An indexing drive's cam shaft runs in two 40 × 80 mm taper roller bearings, and at each end one of these parts positions the bearing's cup along the shaft, to preload the pair and centre the cam, and keeps oil in, both round itself and round the turning shaft. Measured outward from the cup's back, the surrounding cover has an Ø80 H7 bore up to 8 mm and an M90 × 2 internal thread from 13 mm to its face at 25 mm, a clamp presses on the outermost 2 mm of the part's rim at 26.5 mm, the shaft's hardened Ø35 ring is cylindrical up to 24.5 mm, and the bearing's cage needs 3 mm of room within Ø68. The cam thrusts outward with 6.2 kN during a move and briefly 12.5 kN at the motor's peak torque, the oil stands 20 mm below the shaft's axis, and 300 parts are needed a year.

Preload needs a fine setting that holds anywhere. On the M90 × 2 thread, 5° of turn moves the cup 2 × 5 / 360 = 0.03 mm. The part is 26.5 mm long, which brings its rim up to the clamp.

I turn it from C45 and blacken it. Below 12 mm of thread, an Ø79.9 nose enters the bore and pushes on the cup. Its end is recessed Ø68 × 3 for the cage. A groove with an Ø75.2 floor holds a 75 × 3 O-ring, squeezed by 0.6 mm, because this joint lies partly under oil. The thinnest ring of steel, between groove and recess, has 810 mm²: 12,500 / 810 = 15 MPa, which plain C45 carries easily.

A 35 × 52 × 7 lip seal sits 3 mm below the outer face. Set flush, its outer lip would miss the cylindrical part of the shaft's ring. Two Ø7 holes for a pin spanner lie midway between seal bore and rim, clear of the clamp.

The model, in build123d:

```python
"""Bearing adjuster. Screws in on the bearing's cup and carries the seal; its outer face is z = 0. The two preload the bearings and centre the cam."""

from build123d import *

LEAD, EDGE = 1, 0.5  # lead-in chamfer, broken edge
INPUT_BEARING = (40, 80, 19.75, 18, 16)  # 30208
INPUT_CUP_X = 149
INPUT_SEAL = (35, 52, 7)
ADJUSTER_RING = (75, 3)
RING_GROOVE_W = 4
ADJUSTER_RING_Z = -22
ECCENTRIC_X = 152
ECCENTRIC_H = 22
ADJUSTER_BORE, ADJUSTER_NOSE_D = 44, INPUT_BEARING[1] - 0.1
CLAMP_RISE = 1.5
ADJUSTER_D = 90
ADJUSTER_THREAD_L = 12
PIN_PCD = 71
PIN_D = 7
SEAL_SUNK = 3
ADJUSTER_X = ECCENTRIC_X + ECCENTRIC_H + CLAMP_RISE
ADJUSTER_L = ADJUSTER_X - INPUT_CUP_X
UP = (Align.CENTER, Align.CENTER, Align.MIN)
DOWN = (Align.CENTER, Align.CENTER, Align.MAX)


def circle_of(pcd, count, start=0):
    return [Rot(0, 0, start + 360 * k / count) * Pos(pcd / 2, 0, 0) for k in range(count)]


def groove_d(ring):
    """The floor of an O-ring's groove, which stretches it a little."""
    return ring[0] + 0.2


def ring_groove(ring, z):
    """The groove for an O-ring in a spigot, with its middle at z."""
    with BuildPart() as groove:
        with Locations((0, 0, z)):
            Cylinder(ring[0] / 2 + ring[1], RING_GROOVE_W)
            Cylinder(groove_d(ring) / 2, RING_GROOVE_W, mode=Mode.SUBTRACT)
    return groove.part


def rims(part, *circles):
    """The round edges of a turned piece, each named by its diameter and height."""
    return [e for e in part.edges().filter_by(GeomType.CIRCLE) if any(abs(2 * e.radius - d) < 0.2 and abs(e.arc_center.Z - z) < 0.01 for d, z in circles)]


def spanner_holes():
    return circle_of(PIN_PCD, 2, 30)


with BuildPart() as adjuster:
    Cylinder(ADJUSTER_D / 2, ADJUSTER_THREAD_L, align=DOWN)
    Cylinder(ADJUSTER_NOSE_D / 2, ADJUSTER_L, align=DOWN)
    CounterBoreHole(ADJUSTER_BORE / 2, INPUT_SEAL[1] / 2, SEAL_SUNK + INPUT_SEAL[2])
    with Locations((0, 0, -ADJUSTER_L)):  # room for the cage
        Cylinder(INPUT_BEARING[1] / 2 - 6, 3, align=UP, mode=Mode.SUBTRACT)
    chamfer(rims(adjuster, (ADJUSTER_D, -ADJUSTER_THREAD_L), (ADJUSTER_NOSE_D, -ADJUSTER_L), (INPUT_SEAL[1], 0)), LEAD)
    chamfer(rims(adjuster, (ADJUSTER_D, 0)), EDGE)
    add(ring_groove(ADJUSTER_RING, ADJUSTER_RING_Z), mode=Mode.SUBTRACT)
    with Locations(*spanner_holes()):
        Hole(PIN_D / 2, PIN_D)

result = adjuster.part
```
